The last gear of a small greased gearbox also carries a robot's driving wheel. Along its axis, from the case's seam (mm):

- Bearing: a plain 5.5 bore in ABS from 7.45 to 9.4; its inner face takes end thrust.
- Wheel hub: a socket 5.4 round with flats 3.6 apart, from 10.5 to 18.7.
- A 2 mm steel pin joins it to the shaft's other half. The pin's end is squared to 1.5 from 5.1 and stops at 10; both halves must turn together.
- Driving pinion: nylon, 9 teeth, module 0.5, 20°, shift +0.5, reaching from 4.7 to 7.3, on an axis 11.25 away. Ratio 4 to 1.
- Another gear's end runs at 4.95.

Loads: 0.12 N m with the wheel held, and 3.6 N across the shaft at 27. Yearly need: 40,000.

Gear and shaft in one moulding save a joint in the path of the full torque. Acetal suits it: it slides well in the ABS bore and runs well on a nylon pinion.

The ratio asks for 36 teeth, with a shift of −0.5 to keep the centre distance. The face is 2.2 wide, from 5.1 to 7.3, which leaves 0.15 mm of end play at the bearing. A tooth tip takes 120 / 9.3 = 12.9 N at stall; on a 0.8 mm root with a 0.97 lever that is about 53 MPa, against a yield of about 65. It holds, but thinly.

The shaft is 5.4 with 3.6 flats over its last 7.9 mm. It is moulded between two slides, so it needs no draft and fits bearing and wheel along its whole length. The pin's socket is 1.45 square, 0.05 tight, and 4.9 deep; the square turns both halves together.

The model, in CadQuery:

```python
"""Output gear."""

from math import acos, cos, pi, radians, sin, sqrt, tan
import cadquery as cq

LEAD_IN = 0.3
SHAFT_D, SHAFT_FLATS, SHAFT_L, FLAT_L = 5.4, 3.6, 36.8, 7.9  # TT motor output shaft
SHOULDER_Z = SHAFT_L / 2 - FLAT_L
TIP_HOLE_D, TIP_HOLE_DEPTH = 1.8, 3.6  # in each end of the shaft
MODULE, PRESSURE, BACKLASH = 0.5, 20, 0.1
OUTPUT_TEETH = 36
LAST_SHIFT = 0.5
OUTPUT_FORM = (OUTPUT_TEETH, -LAST_SHIFT, 1.15, 1.25)
PIN_D = 2
OUTPUT_PIN_L = 20
SQUARE = 1.5
SQUARE_CORNER = 0.2
SQUARE_TIGHT = 0.05
OUTPUT_WHEEL = (5.1, 7.3)
SOCKET_Z = OUTPUT_WHEEL[0]  # the pin's socket opens this far from the seam


def polar(r, angle):
    return r * cos(angle), r * sin(angle)


def involute(angle):
    return tan(angle) - angle


def half_tooth(teeth, shift, r):
    """Half the angle that an involute tooth spans at radius r."""
    pitch_r, alpha = MODULE * teeth / 2, radians(PRESSURE)
    thickness = MODULE * (pi / 2 + 2 * shift * tan(alpha)) - BACKLASH / 2
    return thickness / (2 * pitch_r) + involute(alpha) - involute(acos(min(pitch_r * cos(alpha) / r, 1)))


def gear_outline(z, teeth, shift, addendum, dedendum):
    """A spur gear with round roots and one tooth on +x."""
    pitch_r = MODULE * teeth / 2
    root, tip = pitch_r + MODULE * (shift - dedendum), pitch_r + MODULE * (shift + addendum)
    foot = pitch_r * cos(radians(PRESSURE))
    middle = (foot + tip) / 2
    spread, half_middle, half_tip = [half_tooth(teeth, shift, r) for r in (foot, middle, tip)]
    step = 2 * pi / teeth
    outline = cq.Workplane("XY", origin=(0, 0, z)).moveTo(*polar(foot, -spread))
    for k in range(teeth):
        at = k * step
        outline = (
            outline.threePointArc(polar(middle, at - half_middle), polar(tip, at - half_tip))
            .lineTo(*polar(tip, at + half_tip))
            .threePointArc(polar(middle, at + half_middle), polar(foot, at + spread))
            .threePointArc(polar(root, at + step / 2), polar(foot, at + step - spread))
        )
    return outline.close()


def double_d(z, d, flats):
    """A circle with two flats, square to y."""
    x, y = sqrt(d**2 - flats**2) / 2, flats / 2
    return (
        cq.Workplane("XY", origin=(0, 0, z))
        .moveTo(-x, -y)
        .lineTo(x, -y)
        .threePointArc((d / 2, 0), (x, y))
        .lineTo(-x, y)
        .threePointArc((-d / 2, 0), (-x, -y))
        .close()
    )


def lead_in(d, z):
    """The chamfer at the mouth of a bore that runs up from z."""
    cone = cq.Solid.makeCone(d / 2 + LEAD_IN, d / 2 - LEAD_IN, 2 * LEAD_IN, pnt=cq.Vector(0, 0, z))
    return cq.Workplane(obj=cone)


def shaft_end():
    """One end of the output shaft: journal and flats."""
    journal = (
        cq.Workplane("XY", origin=(0, 0, SOCKET_Z))
        .circle(SHAFT_D / 2)
        .extrude(SHOULDER_Z - SOCKET_Z)
    )
    return (
        double_d(SHOULDER_Z, SHAFT_D, SHAFT_FLATS)
        .extrude(FLAT_L)
        .faces(">Z")
        .edges()
        .chamfer(0.4)
        .faces(">Z")
        .workplane()
        .hole(TIP_HOLE_D, TIP_HOLE_DEPTH)
        .union(journal)
    )


def square_socket():
    """The press seat of the output pin's end, which stops on its floor."""
    side = SQUARE - SQUARE_TIGHT
    return (
        cq.Workplane("XY", origin=(0, 0, SOCKET_Z))
        .rect(side, side)
        .extrude(OUTPUT_PIN_L / 2 - SOCKET_Z)
        .edges("|Z")
        .fillet(SQUARE_CORNER)
        .union(lead_in(PIN_D - LEAD_IN, SOCKET_Z))
    )


low, high = OUTPUT_WHEEL
result = (
    gear_outline(low, *OUTPUT_FORM)
    .extrude(high - low)
    .union(shaft_end())
    .cut(square_socket())
)
```
